Our positioner has a sheet guard along each side, on two upright posts of 30 mm square tube. I need the piece that carries each post from its foot plate; four per machine, 80 a year.

The foot plate lies flat on the base. It is 160 mm long and 6 thick, and its outer edge is level with the base's edge. The post stands just outside that edge, with its inner face in the same plane, at one end of the foot plate. It passes the foot without being fixed to it. The guard's top is 300 mm above the foot plate.

People will lean on the guard: take 1 kN outward at the top, shared by the two posts. Two screws hold the foot down from above and need a hexagon key's access from the machine's side.

The post's inner face and the foot's edge share one plane, so a single flat plate can join both: its outer face lies on the post, its lower edge on the foot. It is 6 mm S355, laser cut and welded.

Each post takes 500 N at 300 mm, which is 150 N m across the plate at the foot. Along the full 160 mm the section is 160 × 6² / 6 = 960 mm³, so the stress is 156 N/mm². A plain strip as wide as the top would reach over 500 and fold.

Higher up the post itself carries the bending, so the plate tapers to 46 mm: the 30 mm tube and 16 mm beside it for a weld. It runs 152 mm up the post, which gives the welds a long hold. Being flat and upright at the outer edge, it leaves the foot's screws free from the machine's side.

The model, in OpenSCAD:

```openscad
// Guard gusset, drawn lying flat: x runs along the foot from its middle, and y up the post, which stands at the -x end.

$fn = 96;

GUSSET_L = 160;
GUSSET_H = 152;
GUSSET_T = 6;

outline = [
    [-GUSSET_L / 2, 0],
    [GUSSET_L / 2, 0],
    [46 - GUSSET_L / 2, GUSSET_H],
    [-GUSSET_L / 2, GUSSET_H]
];
thickness = GUSSET_T;

linear_extrude(height = thickness)
    polygon(outline);
```
